This part carries the left drive wheel of a 3.7 kg robot and houses its gears. The arm swings down 25° about a fixed 4 mm pin.

Datum: the axle in the plane of the motor's face; y backward, z up, x outward.

- Pin at (−68, −5); space for the arm along it from x −25 to 18.6.
- Motor at (−50.9, 6.9), lying inboard: boss 6.4, two M3 holes 17 apart.
- Gear pins, 2 × 14, from x 1 to 15 at (−17.5, −5.7), (−29, 7.5), (−41.5, 0.3). Gear radii there 13.8, 11.2, 8.4; output gear 14.2.
- Axle bush 8 × 11 × 3, keyed, its outer face at x 2.5.
- Tyre 70 × 20, centred at x −11.5; a ring on the hub, of inner radius 8.6 at its mouth, surrounds the axle up to x −0.4.
- Separate lid from x 13.5.
- Wheel well: y −76 to 21, z up to 23.5; at y −29, from x 4 outward, a rib that stops the arm's rise comes down to z 21.5.

Peak: 0.64 N m and 18 N at the wheel. Hair and grit everywhere. 200,000 yearly.

Making the gear case itself the arm saves a bracket and keeps the gear centres and the pivot in one piece. PC-ABS gives the stiffness and toughness for that, and moulding suits 200,000 a year.

A 2.5 mm floor carries the motor and pin sockets. A wall, 2 mm thick at its foot and 1.7 mm at the rim, follows the gears like a belt, and a web of the floor's thickness reaches the pivot.

A short pivot would let the wheel lean. The pivot's tube therefore runs inboard to x −24.7. It bears on the pin only in its last 3 mm, where the bore is 4.2 mm; the rest is cored wider, so the mould's long core can have draft. The lid provides the other bearing.

The axle's bush is pressed 0.09 mm tight into a boss that stands 1.5 mm out toward the wheel. The boss reaches 1.1 mm into the hub's ring, which hinders hair but doesn't keep it from the shaft: the gap is 1 mm wide, and 0.4 mm at the ring's end, while a hair is under 0.1 mm thick. The wheel must come off from time to time to clear the shaft, and for that the arm must first come out of the robot: the wheel slides 11 mm inboard to leave the shaft, and the well's side is only 3.5 mm from the tyre. Four lugs round the wall take the lid's screws.

CAD program (CadQuery, mm):

```python
"""Left wheel arm. The gear case is the swing arm.

The origin is the brief's, but here x runs backward, y up and z outward (the brief's y, z and x).
"""

import math
import cadquery as cq

DRAFT = 0.6
THIN_COVE = 0.8
GATE_SINK = 0.6
SMALL_PILOT = 1.75
SMALL_BOSS_D = 5.2
LEAD_IN = 0.3  # chamfer of journals and seats
SIDES = (1, -1)  # left, right
SHIFT = 0.3
# From the output back to the motor: module, teeth of the driven wheel, teeth of its driver
MESHES = ((0.8, 34, 12), (0.7, 38, 12), (0.6, 36, 12), (0.5, 32, 14))
WAYS = (198, 131, 210, 145)
LUGS = ((0, 55), (0, -40), (4, 125), (4, 225))
CASE_FLOOR = 2.5
CASE_RIM = 13.5
CASE_WALL = 2
GEAR_PIN_D = 2
PIN_SOCKET = 1.55
GEAR_HUB_D, GEAR_GATE_R = 4.4, 2.8  # the gears on pins are gated beside the hub
BUSH = (8, 11, 3)
BUSH_KEY = (2, 0.6)
MOTOR_BOSS, MOTOR_PITCH, MOTOR_SCREW = 6.4, 17, 3
AXLE_Y = 8
TYRE_D = 70
ARM_X = 129
ARM_PIVOT = (-60, 30)
PIVOT_PIN_D = 4
ARM_ROOM_X = 104


def polar(r, angle, about=(0, 0)):
    return about[0] + r * math.cos(math.radians(angle)), about[1] + r * math.sin(math.radians(angle))


def level(z):
    return cq.Workplane("XY", origin=(0, 0, z))


def reach(circle, angle):
    """How far a circle (centre, radius) extends from the origin in a direction."""
    (x, y), r = circle
    return x * math.cos(math.radians(angle)) + y * math.sin(math.radians(angle)) + r


def hull(z, circles, by=0):
    """The outline that a belt would take round circles (centre, radius)."""
    runs = []
    for one in circles:
        for two in circles:
            (p, r), (q, s) = one, two
            if math.dist(p, q) > abs(r - s):
                a = math.atan2(q[1] - p[1], q[0] - p[0]) - math.acos((r - s) / math.dist(p, q))
                a = math.degrees(a) % 360
                if all(reach(circle, a) < reach(one, a) + 1e-6 for circle in circles):
                    runs.append((a, one, two))
    runs.sort()
    a, (p, r), _ = runs[0]
    outline = level(z).moveTo(*polar(r + by, a, p))
    for (a, _, (q, s)), (b, _, _) in zip(runs, runs[1:] + runs[:1]):
        outline = outline.lineTo(*polar(s + by, a, q)).threePointArc(
            polar(s + by, a + (b - a) % 360 / 2, q), polar(s + by, b, q)
        )
    return outline.close()


def seat(d, mouth, floor, at=(0, 0)):
    """A round seat that is entered from above, with a lead-in at its mouth."""
    profile = [(0, mouth), (d / 2 + LEAD_IN, mouth), (d / 2, mouth - LEAD_IN), (d / 2, floor), (0, floor)]
    return cq.Workplane("XZ").polyline(profile).close().revolve(360, (0, 0), (0, 1)).translate((*at, 0))


axes = [(0, 0)]
for (module, driven, driver), way in zip(MESHES, WAYS):
    axes.append(polar(module * (driven + driver) / 2, way, axes[-1]))
motor = axes[-1]

# The room that each gear and the motor's screws need
radii = [module * (teeth / 2 + 1 - SHIFT) + 0.8 for module, teeth, _ in MESHES]
radii.append(MOTOR_PITCH / 2 + MOTOR_SCREW + 0.7)
circles = list(zip(axes, radii))

lugs = []
for k, way in LUGS:
    centre = axes[k]
    room_r = max(reach(circle, way) for circle in circles) - reach((centre, 0), way)
    lugs.append(polar(room_r + CASE_WALL + 0.8, way, centre))
motor_screws = [polar(MOTOR_PITCH / 2, WAYS[-1] + 90 * s, motor) for s in SIDES]

pivot = (ARM_PIVOT[0] - AXLE_Y, ARM_PIVOT[1] - TYRE_D / 2)
tube_end = ARM_ROOM_X + 0.3 - ARM_X
bore, outside, length = BUSH
key_width, key_height = BUSH_KEY

# Arm plate, case, screw lugs, pivot tube and bush boss
arm = (
    hull(0, [(pivot, 5.5), (motor, radii[-1] + 1)]).extrude(CASE_FLOOR, taper=DRAFT)
    .union(hull(0, circles, CASE_WALL).extrude(CASE_RIM, taper=DRAFT))
)
for lug in lugs:
    arm = arm.union(level(0).moveTo(*lug).circle((SMALL_BOSS_D + 0.3) / 2).extrude(CASE_RIM, taper=DRAFT))
arm = (
    arm
    .union(level(0).moveTo(*pivot).circle(8.6 / 2).extrude(tube_end, taper=DRAFT))
    .union(level(CASE_FLOOR).moveTo(*pivot).circle(8.8 / 2).extrude(CASE_RIM - CASE_FLOOR, taper=DRAFT))
    .union(level(CASE_FLOOR).circle((outside + 4.2) / 2).extrude(-(length + 1), taper=DRAFT))
)

# Gear room
room = (
    hull(CASE_RIM, circles, 0.12)
    .extrude(CASE_FLOOR - CASE_RIM, taper=DRAFT)
    .faces("<Z").edges().fillet(THIN_COVE)
)
arm = arm.cut(room)

# Holes for thread-forming screws
for lug in lugs:
    arm = arm.cut(
        level(CASE_RIM).moveTo(*lug).circle((SMALL_PILOT + 0.1) / 2).extrude(CASE_FLOOR - CASE_RIM, taper=DRAFT)
    )

# A gear bears on the rim of its pin's socket
for axis in axes[1:-1]:
    gate = level(CASE_FLOOR).circle(GEAR_GATE_R + 0.8).circle(GEAR_HUB_D / 2).extrude(-GATE_SINK)
    arm = arm.cut(seat(GEAR_PIN_D + 0.05, CASE_FLOOR, CASE_FLOOR - PIN_SOCKET, axis))
    arm = arm.cut(gate.translate((*axis, 0)))

# Motor face
arm = (
    arm
    .cut(level(0).moveTo(*motor).circle((MOTOR_BOSS + 0.2) / 2).extrude(CASE_FLOOR))
    .cut(level(0).pushPoints(motor_screws).circle((MOTOR_SCREW + 0.2) / 2).extrude(CASE_FLOOR))
)

# Pivot bore
arm = (
    arm
    .cut(level(CASE_RIM).moveTo(*pivot).circle((PIVOT_PIN_D + 1.2) / 2).extrude(tube_end + 3 - CASE_RIM, taper=DRAFT))
    .cut(level(tube_end).moveTo(*pivot).circle((PIVOT_PIN_D + 0.2) / 2).extrude(-tube_end))
)

# A seat that the bush enters from the case, with a shoulder to stop on
key_y0, key_y1 = outside / 2 - 0.6, outside / 2 + key_height + 0.1
arm = (
    arm
    .cut(seat(outside - 0.09, CASE_FLOOR, CASE_FLOOR - length))
    .cut(
        level(CASE_FLOOR)
        .center(0, (key_y0 + key_y1) / 2)
        .rect(key_width + 0.2, key_y1 - key_y0)
        .extrude(-length)
    )
    .cut(level(CASE_FLOOR).circle((bore + 0.6) / 2).extrude(-(length + 1)))
)

result = arm
```
